- Inside of a robot's right palm. It holds the servos that spread the four fingers against the palm's beam, and objects are grasped against it.
- Datum: wrist centre; x to the fingers, y to the index side, z to the hand's back.
- Servos: 23.5 x 8 x 16.8 mm, upright, tops at z = -24.5, tails toward the wrist. Outputs, 6 mm from the nose, at (117, 40), (119, 12), (117, -16), (115, -44), fanned 7.5°, 2.5°, -2.5°, -7.5°. Each lead leaves at the tail.
- Below each output a 6 mm bush, 1.5 long, carries the finger's second pivot. The finger's arm, 7.5 mm in radius, turns below z = -43. Above that the finger is hollow to a radius of 7.7 mm round the output's axis. Its horn, on the output, lies 20 mm above the bush. Each finger swings 15° either way from its fanned direction.
- Beam: underside at z = -24.5; M3 threads at x = 99, y 25, -2, -29; a 3.4 mm hole at (97, 18) and a slot, 4.2 along y, at (97, -22), both 2.5 deep.
- A fingertip pushes with 5.3 N, 129 mm from its output.
- 10 a year.

Four fanned pockets in one block suit printing in PA12, which needs no draft or tool access. Each pocket has 0.2 mm of play a side and a 4 mm slot for the lead.

The screws must squeeze the servos, not just close the seam. So the clamp meets the beam only on a 2 mm heel at its wrist edge. Elsewhere it stops 0.4 mm short, and the beam presses on the servos' tops. Three M3 screws pass 3.6 mm holes, with sunk heads. Two 3 mm pegs locate it: one in the hole, one in the slot, which forgives printing error between them.

An ear under each servo's nose holds the bush in line with the output. A pushing finger loads it with about 5.3 x 129 / 20 = 34 N. The walls end at least 8.5 mm short of the outputs, clear of the fingers' arms.

A 2.7 mm plate runs on toward the wrist as the surface to grasp against. A 4 mm guard stands beside the index finger.

The model, in FreeCAD:

```python
"""Right palm clamp."""

import math
import FreeCAD as App
import Part
from FreeCAD import Vector

M3_HEAD = 6.2
LEAD_IN = 0.4
SERVO_LONG, SERVO_THICK, SERVO_HIGH, SERVO_NOSE = 23.5, 8, 16.8, 6
SERVO_TAIL, SERVO_HALF, SERVO_TOP = SERVO_LONG - SERVO_NOSE, SERVO_THICK / 2, 7.5
SERVO_BOTTOM = SERVO_TOP - SERVO_HIGH
LEAD_WAY = 4
PLAY, SNUG = 0.3, 0.2  # between moving faces; a side, round what lies in a pocket as printed
HORN_OUT = 10.9
EAR_R, EAR_RIM, EAR_OUT, EAR_LIP = 6.5, 2.3, -HORN_OUT, 1  # the tray under a servo's nose, with the bush in line with its output
BUSH_HOLE = 6.2
PINCH_X = -14
HALF = 12.5
FINGER_Z = -32
FINGER_ROOTS = [(117, 40, 7.5), (119, 12, 2.5), (117, -16, -2.5), (115, -44, -7.5)]  # x, y, fan
BEAM_FROM = 93
PALM_END = 127
PALM_HIGH = 58
PALM_LOW = -56
GUARD = 4
GUARD_TIP = 1.2
GUARD_BEVEL = 7
BACK_END = 133
PALM_SEAM, CLAMP_LOW, CLAMP_PLATE = FINGER_Z + SERVO_TOP, -44, 2.7
CLAMP_SCREWS, CLAMP_PEGS, CLAMP_SEAT = [(99, y) for y in (25, -2, -29)], [(97, 18), (97, -22)], -39
POCKET_LIP = -8.5  # where the walls of a root servo's pocket end
CLAMP_HEEL, CLAMP_GAP = 2, 0.4  # the clamp stands on its heel and on the servos
CLAMP_HOLE = 3.6
Z = Vector(0, 0, 1)


def block(xs, ys, zs):
    """A block between two values on each axis."""
    return Part.makeBox(xs[1] - xs[0], ys[1] - ys[0], zs[1] - zs[0], Vector(xs[0], ys[0], zs[0]))


def spigot(point, d, length):
    """A boss with a lead-in at its end."""
    boss = Part.makeCylinder(d / 2, length - LEAD_IN, point)
    tip = Part.makeCone(d / 2, d / 2 - LEAD_IN, LEAD_IN, point + Z * (length - LEAD_IN))
    return boss.fuse(tip)


def outline(corners, z):
    """A face at height z from corners (x, y, radius), each of them rounded."""
    points = [Vector(x, y, z) for x, y, _ in corners]
    arcs = []
    for i, p in enumerate(points):
        radius = corners[i][2]
        u = (points[i - 1] - p).normalize()
        v = (points[(i + 1) % len(points)] - p).normalize()
        half = u.getAngle(v) / 2
        reach = radius / math.tan(half)
        middle = p + (u + v).normalize() * (radius / math.sin(half) - radius)
        arcs.append((p + u * reach, middle, p + v * reach))
    edges = []
    for i, arc in enumerate(arcs):
        edges.append(Part.Arc(*arc).toShape())
        edges.append(Part.LineSegment(arc[2], arcs[(i + 1) % len(arcs)][0]).toShape())
    return Part.Face(Part.Wire(edges))


def servo_pocket():
    """A servo goes in along its shaft, onto its bottom and against its tail."""
    land = SERVO_HALF + SNUG
    wall = [(SERVO_BOTTOM, land), (SERVO_TOP - 1, land), (SERVO_TOP, land + LEAD_IN), (HALF, land + LEAD_IN)]
    points = [Vector(-SERVO_TAIL, y, z) for z, y in wall]
    points += [Vector(-SERVO_TAIL, -y, z) for z, y in reversed(wall)]
    section = Part.Face(Part.makePolygon(points + points[:1]))
    return section.extrude(Vector(SERVO_LONG + SNUG, 0, 0))


def servo_ear():
    """An ear that holds the servo's nose and the joint's bush."""
    a, b = Vector(0, -EAR_R, EAR_OUT), Vector(PINCH_X, -EAR_R, EAR_OUT)
    c, d = Vector(PINCH_X, EAR_R, EAR_OUT), Vector(0, EAR_R, EAR_OUT)
    nose = Part.Arc(d, Vector(EAR_R, 0, EAR_OUT), a).toShape()
    lobe = Part.Face(Part.Wire(Part.makePolygon([a, b, c, d]).Edges + [nose]))
    ear = lobe.extrude(Z * (SERVO_BOTTOM + EAR_RIM - EAR_OUT))
    lip = block((0, SERVO_NOSE + SNUG + EAR_LIP), (-SERVO_HALF / 2, SERVO_HALF / 2), (EAR_OUT, SERVO_BOTTOM + EAR_RIM))
    return ear.fuse(lip).removeSplitter()


def bush_hole():
    at = Vector(0, 0, EAR_OUT)
    hole = Part.makeCylinder(BUSH_HOLE / 2, SERVO_BOTTOM - EAR_OUT, at)
    return hole.fuse(Part.makeCone(BUSH_HOLE / 2 + PLAY, BUSH_HOLE / 2, PLAY, at))


def root_place(x, y, fan):
    """Where a digit's first axis (z) stands on the palm."""
    return App.Placement(Vector(x, y, FINGER_Z), App.Rotation(Z, fan))


def beam_plan():
    """The beam over the four root servos, with the guard beside the index finger."""
    front = [(x + POCKET_LIP - 0.5, y) for x, y, _ in FINGER_ROOTS]
    inner = PALM_HIGH - GUARD
    return outline([
        (BEAM_FROM, PALM_LOW, 0.9),
        (front[3][0] - 1.5, PALM_LOW, 0.9),
        (*front[1], 0.9),
        (front[0][0] - 1.5, inner, 0.9),
        (PALM_END - GUARD_BEVEL, inner, 0.9),
        (PALM_END, PALM_HIGH - GUARD_TIP, 0.5),
        (PALM_END, PALM_HIGH, 0.5),
        (BEAM_FROM + 9, PALM_HIGH, 10),  # the guard's outside is well rounded
        (BEAM_FROM, PALM_HIGH - 9, 10),
    ], CLAMP_LOW)


def make_right_palm_clamp():
    """The inside of the hand. Its pockets hold the four root servos against the beam."""
    part = beam_plan().extrude(Z * (PALM_SEAM - CLAMP_LOW))
    # the plate that a grasp closes on
    plate = outline([(BEAM_FROM + 8, PALM_LOW + 1, 6), (BEAM_FROM + 8, 18, 6), (68, -4, 6), (68, -44, 6)], CLAMP_LOW)
    part = part.fuse(plate.extrude(Z * CLAMP_PLATE)).removeSplitter()
    part = part.cut(block((BEAM_FROM + CLAMP_HEEL, BACK_END), (2 * PALM_LOW, 2 * PALM_HIGH), (PALM_SEAM - CLAMP_GAP, 0)))

    # each pocket, with a way for the lead
    ear = servo_ear()
    lead_way = block((-2 * SERVO_TAIL, -SERVO_TAIL), (-LEAD_WAY / 2, LEAD_WAY / 2), (SERVO_BOTTOM, HALF))
    hollows = [servo_pocket(), bush_hole(), lead_way]
    for root in FINGER_ROOTS:
        at = root_place(*root).toMatrix()
        part = part.fuse(ear.transformed(at)).removeSplitter()
        for hollow in hollows:
            part = part.cut(hollow.transformed(at))

    # window in the guard
    part = part.cut(block((PALM_END - 13, PALM_END - 3), (PALM_HIGH - GUARD - 1, PALM_HIGH + 1), (CLAMP_LOW + 3.5, FINGER_Z + 1)))
    for x, y in CLAMP_SCREWS:
        part = part.cut(Part.makeCylinder(CLAMP_HOLE / 2, 20, Vector(x, y, CLAMP_SEAT)))
        part = part.cut(Part.makeCylinder(M3_HEAD / 2, 6, Vector(x, y, CLAMP_SEAT - 6)))
    for x, y in CLAMP_PEGS:
        part = part.fuse(spigot(Vector(x, y, PALM_SEAM - CLAMP_GAP), 3, 2 + CLAMP_GAP))
    return part.removeSplitter()


result = make_right_palm_clamp()
Part.show(result)
```
